This cover shuts the rear of a helium compressor beside its gas panel and comes off every three years for the change of a charcoal vessel; 1,500 are needed a year. With x from the cabinet's middle toward the gas panel, heights from the floor and depths from the posts' rear face, its M5 nuts lie at x = 102 and −225.5 mm, heights 93 and 469.5. A gas coupling at x = −137.5, height 403.5, stands 14 mm out, and a spanner must reach its 28.6 mm hexagon, 8 to 16 mm inside; a 10 mm mains cable starts at x = 60, height 465, 13 mm inside and leaves 50° downward through a clamp 40 mm wide; air gets in, fingers reach nothing live, and the cover keeps within x = −241.5 to 135, under height 495 for x < −227, 540 up to −98 and 500 beyond, and off vessels 38 mm inside.

The face has to be deep round the coupling and nearly flat elsewhere, which suits an injection moulding, here in ABS V0 with a 3.5 mm wall. It stands 6.5 mm out from the posts. An L-shaped recess goes 22 mm deep, to 15.5 mm inside, so that nearly the whole hexagon stands clear for the spanner. A 49 mm hole passes the hexagon's corners with at least 2.7 mm to spare, and the cover comes off over it. The recess's arm runs under the cable, which would otherwise strike the face on its way down; the 45 mm notch above is open at the top, so the cable stays clamped when the cover is removed. Nineteen slots of 100 × 8 mm lie in the recess's floor, where a hose across the face cannot shut them. The recess's walls lean to leave the mould, and bosses at the four screws reach back to the posts, so tightening does not bend the face.

The model, in CadQuery:

```python
"""Rear cover. Face on y = 0, heights as in the cabinet."""

import cadquery as cq
import math

ROOT_R = 0.8
COVER_HOLE = 7  # under the cup washers: room for the mouldings to shrink and grow
COVER_WALL = 3.5
REAR_Y, RECESS_DEEP, RECESS_R = 273.5, 22, 2
REAR_OUTLINE = [(115, 61), (115, 484), (81, 484), (81, 441), (36, 441), (36, 495), (-98.5, 495), (-98.5, 529), (-225, 529), (-225, 494), (-241, 494), (-241, 61)]
RECESS_XS = [(-199, -164), (-4, -6), (75, 70)]  # each slope: at the face, at the floor
RECESS_ZS = [(120, 128), (411, 424), (473, 426)]
REAR_SLOT_X, REAR_SLOT_Z, REAR_SLOT_W, REAR_SLOT_H, REAR_SLOTS, REAR_PITCH = -58, 265, 100, 8, 19, 13.85
REAR_SCREWS = [(x, z) for x in (102, -225.5) for z in (93, 469.5)]
SUPPLY_HOLE, SUPPLY_HOLE_D = (-141.5, 400), 49
FRAME_REAR = 267


def outline(points):
    """A face from its corners."""
    return cq.Face.makeFromWires(cq.Wire.makePolygon(points, close=True))


def recess(wall):
    """The L-shaped hollow of the rear cover, or with wall the bulge behind it; it blends into a patch of the face."""
    def shifted(pair, k):
        run = pair[0] - pair[1]
        grow = wall * RECESS_DEEP / (math.hypot(run, RECESS_DEEP) + abs(run))
        return pair[k] + math.copysign(grow, run)

    def level(k):
        left, right, arm = [shifted(pair, k) for pair in RECESS_XS]
        low, step, top = [shifted(pair, k) for pair in RECESS_ZS]
        return [cq.Vector(x, -wall - k * RECESS_DEEP, z) for x, z in ((left, low), (right, low), (right, step), (arm, step), (arm, top), (left, top))]

    mouth, floor = level(0), level(1)
    x0, z0, x1, z1, margin = mouth[0].x, mouth[0].z, mouth[4].x, mouth[4].z, 3 * RECESS_R
    sides = [outline([mouth[k - 1], mouth[k], floor[k], floor[k - 1]]) for k in range(6)]
    hollow = cq.Solid.makeSolid(cq.Shell.makeShell([outline(mouth), outline(floor), *sides]))
    return (
        cq.Workplane("XY", origin=(x0 - margin, -wall, z0 - margin))
        .box(x1 - x0 + 2 * margin, COVER_WALL, z1 - z0 + 2 * margin, centered=False)
        .union(cq.Workplane(obj=hollow))
        .edges(cq.selectors.BoxSelector(
            (x0 - 1, -wall - RECESS_DEEP - 1, z0 - 1), (x1 + 1, COVER_WALL + 1, z1 + 1)))
        .fillet(RECESS_R)
    )


rim = REAR_Y - FRAME_REAR
edge = cq.Sketch().polygon(REAR_OUTLINE + REAR_OUTLINE[:1]).vertices().fillet(2)
cover = cq.Workplane("XZ", origin=(0, -rim, 0)).placeSketch(edge).extrude(-rim, taper=1)
cover = cover.cut(
    cq.Workplane("XZ", origin=(0, -rim, 0))
    .polyline(REAR_OUTLINE).close()
    .offset2D(-3, "intersection")
    .extrude(COVER_WALL - rim)
)
cover = cover.faces("|Y").faces("<Y[1]").edges().fillet(ROOT_R)
cover = cover.union(recess(COVER_WALL)).cut(recess(0))

# the notch round the cable clamp
(x1, z0), (x0, z1) = REAR_OUTLINE[3], REAR_OUTLINE[5]
cover = cover.cut(
    cq.Workplane("XZ", origin=((x0 + x1) / 2, 0, z1))
    .rect(x1 - x0, 2 * (z1 - z0))
    .extrude(2 * RECESS_DEEP)
    .edges("|Y").fillet(2)
)

cover = cover.cut(
    cq.Workplane("XZ", origin=(REAR_SLOT_X, -RECESS_DEEP, REAR_SLOT_Z))
    .rarray(1, REAR_PITCH, 1, REAR_SLOTS)
    .rect(REAR_SLOT_W, REAR_SLOT_H)
    .extrude(COVER_WALL)
    .edges("|Y").fillet(1.5)
)
cover = cover.cut(
    cq.Workplane("XZ").center(*SUPPLY_HOLE).circle(SUPPLY_HOLE_D / 2).extrude(2 * RECESS_DEEP)
)

for x, z in REAR_SCREWS:
    cone = cq.Solid.makeCone(5.5, 5.3, rim, cq.Vector(x, 0, z), cq.Vector(0, -1, 0))
    cover = cover.union(cq.Workplane(obj=cone))
cover = cover.cut(
    cq.Workplane("XZ").pushPoints(REAR_SCREWS).circle(COVER_HOLE / 2).extrude(rim)
)

result = cover
```
